Left side member of a six-wheel robot chassis, indoors, 230 N per wheel, two a year. x runs from the robot's centre, y rearward from the middle axle, z from the floor.

Axles at (y,z) (-212.7,66.7), (0,63.5), (212.7,66.7) run in 28.575 flanged bearings, flanges seated at x 305 and, except the rear, x 182. Wheels: 127 x 38 at x 258.5.

From the rear axle: two 63.5 motors enter at (±52.3,10.3), their face screws, 25.4 above and below, driven from outside; motor plate, which holds the rear axle's inner bearing, M5 at (±86,41.3), (±86,-20.7). Encoder: M4, ±22 from the middle axle; its 2.5 cable passes the inner wall through a 12 hole at y 0, z 100.

Floor sheet: top at z 25.4, 4.9 holes at x 168, y ±311, -230, ±70, 212.

On top, z 127: end rails, 4.9 holes (196,±311), (291,±311); mast, M4 (236.2,-119.8), (236.2,-84.2), (196,-102), (196,-51.2), (291,-137), (291,-80); bumpers, M5 (291,±260), (246,±311).

Each wheel wants a bearing on both sides, so I fold an inverted channel with its walls at x 182 and 305. A 25.4 mm flange at the foot of the inner wall rests on the floor sheet. The material is 3.04 mm 5052-H32, which takes folds with an inner radius of one thickness.

The end wheels reach z 130.2, above the channel's top, so the top has windows 53 mm wide. They are 120 and 136 mm long and leave 85 mm of whole sheet between them for the mast.

Laser and folds alone would not line up two walls well enough for one axle. The bearing seats are therefore bored in line after folding, to 28.555 mm for a light press fit.

The motors pass through 65.5 mm holes, and 10 mm holes in the outer wall admit the driver for their screws. A 22 mm hole gives access to the rear axle's inner end. Rows of 4.9 mm holes at 25.4 mm pitch are for later fittings.

The part in FreeCAD (millimetres):

```python
"""Left channel."""

import math
import FreeCAD as App
import Part
from FreeCAD import Vector

PLATE = 3.04
CLEAR = {3: 3.4, 4: 4.5, 5: 5.5, 6: 6.6}
RIVET_HOLE = 4.9
CLINCH_HOLE = 6.4
BEARING_D = 28.575
SEAT = BEARING_D - 0.02  # a light press fit; the flange and the shaft's end washer keep the bearing in
EDGE = 0.3
MODULE = 1.27
FACE_HOLES = 50.8
FRAME_X, FRAME_Y, BAY_X = 305, 325, 182
DECK_Z, PAN_Z = 127, 25.4
CHANNEL_Y, FLANGE = 320, 25.4
RIVET_Y, PAN_RIVET_X = 311, 168
HOLE_ROWS, HOLE_PITCH = (196, 291), 25.4
PAN_RIVET_YS = (-RIVET_Y, -230, -70, 70, 212, RIVET_Y)
WINDOW_X, WINDOW_W, END_WINDOW, MID_WINDOW = 257.5, 53, 120, 136
WHEEL_D = 127
WHEELBASE = 212.7
DROP = 3.2  # the middle wheels stand lower
AXLES = {"front": (-WHEELBASE, WHEEL_D / 2 + DROP), "middle": (0, WHEEL_D / 2), "rear": (WHEELBASE, WHEEL_D / 2 + DROP)}
CIM_HOLE = 65.5
CIM_RISE = 10.3
DRIVE_TEETH = 72
PINION_CENTRES = 12
CIM_REACH = math.sqrt((MODULE * (PINION_CENTRES + DRIVE_TEETH) / 2) ** 2 - CIM_RISE**2)
CIM_SPOTS = [(-CIM_REACH, CIM_RISE), (CIM_REACH, CIM_RISE)]  # from the rear axle
MOTOR_PLATE_HOLES = [(s * 86, CIM_RISE + t * 31) for s in (-1, 1) for t in (-1, 1)]
ENCODER_HOLES = 44
MAST_Y = -102
TUBE_STEP = 63.5
TUBE_X = [TUBE_STEP * (4 - k) for k in range(4)]
CLAMP_BOLT = 17.8
BASE_STANDOFFS = [(HOLE_ROWS[0], 0), (HOLE_ROWS[0], 50.8)]
LAMP_SPOT, LAMP_HOLE = (-212, 92), 22.3
CLIP_HOLE = FRAME_X - HOLE_ROWS[1]
CLIP_Y, CLIP_X = 260, 246  # brackets that hold the bumpers to the frame


def rims(shape, d):
    """The round edges of that diameter."""
    return [e for e in shape.Edges if isinstance(e.Curve, Part.Circle) and abs(2 * e.Curve.Radius - d) < 0.001]


def folded(corners, thick):
    """Section of a sheet with square folds: the corners run along one face, and the sheet lies to their left."""
    near = [Vector(x, 0, z) for x, z in corners]
    ways = [(b - a).normalize() for a, b in zip(near, near[1:])]
    lefts = [Vector(-w.z, 0, w.x) for w in ways]
    far = [p + (m + n) * (thick / (1 + m.dot(n))) for p, m, n in zip(near, lefts[:1] + lefts, lefts + lefts[-1:])]
    turns = [m.dot(w) > 0 for m, w in zip(lefts, ways[1:])]
    near_radii = [0] + [2 * thick if left else thick for left in turns] + [0]
    far_radii = [0] + [thick if left else 2 * thick for left in turns] + [0]
    points = near + far[::-1]
    radii = near_radii + far_radii[::-1]
    edges = []
    last = points[-1]
    for k, (p, radius) in enumerate(zip(points, radii)):
        u = (points[k - 1] - p).normalize()
        v = (points[(k + 1) % len(points)] - p).normalize()
        start, end = p + u * radius, p + v * radius
        edges.append(Part.LineSegment(last, start).toShape())
        if radius:
            middle = p + (u + v) * (radius * (1 - math.sqrt(0.5)))
            edges.append(Part.Arc(start, middle, end).toShape())
        last = end
    return Part.Face(Part.Wire(edges))


ROW_YS = [k * HOLE_PITCH for k in range(-11, 12)]
BASE_BOLTS = [(TUBE_X[0] - CLAMP_BOLT, s * CLAMP_BOLT) for s in (-1, 1)] + BASE_STANDOFFS  # through foot, pad and channel
PAD_SCREWS = [(HOLE_ROWS[1], -35), (HOLE_ROWS[1], 22)]
CLINCH_SPOTS = [(x, s * y) for x, y in ((HOLE_ROWS[1], CLIP_Y), (CLIP_X, FRAME_Y - CLIP_HOLE)) for s in (-1, 1)]
CORNER_RIVETS = [(x, s * RIVET_Y) for x in HOLE_ROWS for s in (-1, 1)]
ENCODER_SCREWS = [(s * ENCODER_HOLES / 2, AXLES["middle"][1]) for s in (-1, 1)]


def from_rear_axle(spots):
    return [(AXLES["rear"][0] + y, AXLES["rear"][1] + z) for y, z in spots]


def upright_holes(spots, d, z):
    return [Part.makeCylinder(d / 2, PLATE, Vector(x, y, z)) for x, y in spots]


def wall_holes(spots, d, x):
    return [Part.makeCylinder(d / 2, PLATE, Vector(x, y, z), Vector(1, 0, 0)) for y, z in spots]


lamp = False

mounts = [(x, MAST_Y + y) for x, y in BASE_BOLTS + PAD_SCREWS]
spare = [(x, y) for x in HOLE_ROWS for y in ROW_YS if all(math.dist((x, y), p) > 14 for p in mounts + CLINCH_SPOTS + [(-LAMP_SPOT[0], LAMP_SPOT[1])] * lamp)]
section = folded([(FRAME_X, PAN_Z), (FRAME_X, DECK_Z), (BAY_X, DECK_Z), (BAY_X, PAN_Z + PLATE), (BAY_X - FLANGE, PAN_Z + PLATE)], PLATE)
channel = section.translated(Vector(0, -CHANNEL_Y, 0)).extrude(Vector(0, 2 * CHANNEL_Y, 0))

# deck
cutters = []
for y, _ in AXLES.values():
    length = END_WINDOW if y else MID_WINDOW
    window = Part.makeBox(WINDOW_W, length, PLATE, Vector(WINDOW_X - WINDOW_W / 2, y - length / 2, DECK_Z - PLATE))
    cutters.append(window.makeFillet(2, [e for e in window.Edges if e.BoundBox.ZLength > PLATE / 2]))
for spots, d in ((spare + CORNER_RIVETS, RIVET_HOLE), (mounts, CLEAR[4]), (CLINCH_SPOTS, CLINCH_HOLE)):
    cutters += upright_holes(spots, d, DECK_Z - PLATE)
if lamp:
    cutters += upright_holes([(-LAMP_SPOT[0], LAMP_SPOT[1])], LAMP_HOLE, DECK_Z - PLATE)

# flange on the pan
cutters += upright_holes([(PAN_RIVET_X, y) for y in PAN_RIVET_YS], RIVET_HOLE, PAN_Z)

# inner wall
for spots, d in (([AXLES["front"], AXLES["middle"]], SEAT), ([AXLES["rear"]], 22), (from_rear_axle(CIM_SPOTS), CIM_HOLE), (from_rear_axle(MOTOR_PLATE_HOLES), CLEAR[5]), (ENCODER_SCREWS, CLEAR[4]), ([(0, 100)], 12)):
    cutters += wall_holes(spots, d, BAY_X)

# outer wall, with holes for the motor screws' driver
cutters += wall_holes(AXLES.values(), SEAT, FRAME_X - PLATE)
driver_holes = [(y, z + s * FACE_HOLES / 2) for y, z in from_rear_axle(CIM_SPOTS) for s in (-1, 1)]
cutters += wall_holes(driver_holes, 10, FRAME_X - PLATE)

channel = channel.cut(cutters)
channel = channel.makeChamfer(EDGE, [e for e in rims(channel, SEAT) if abs(e.Curve.Center.x - FRAME_X) < 0.001])

result = channel
Part.show(result)
```
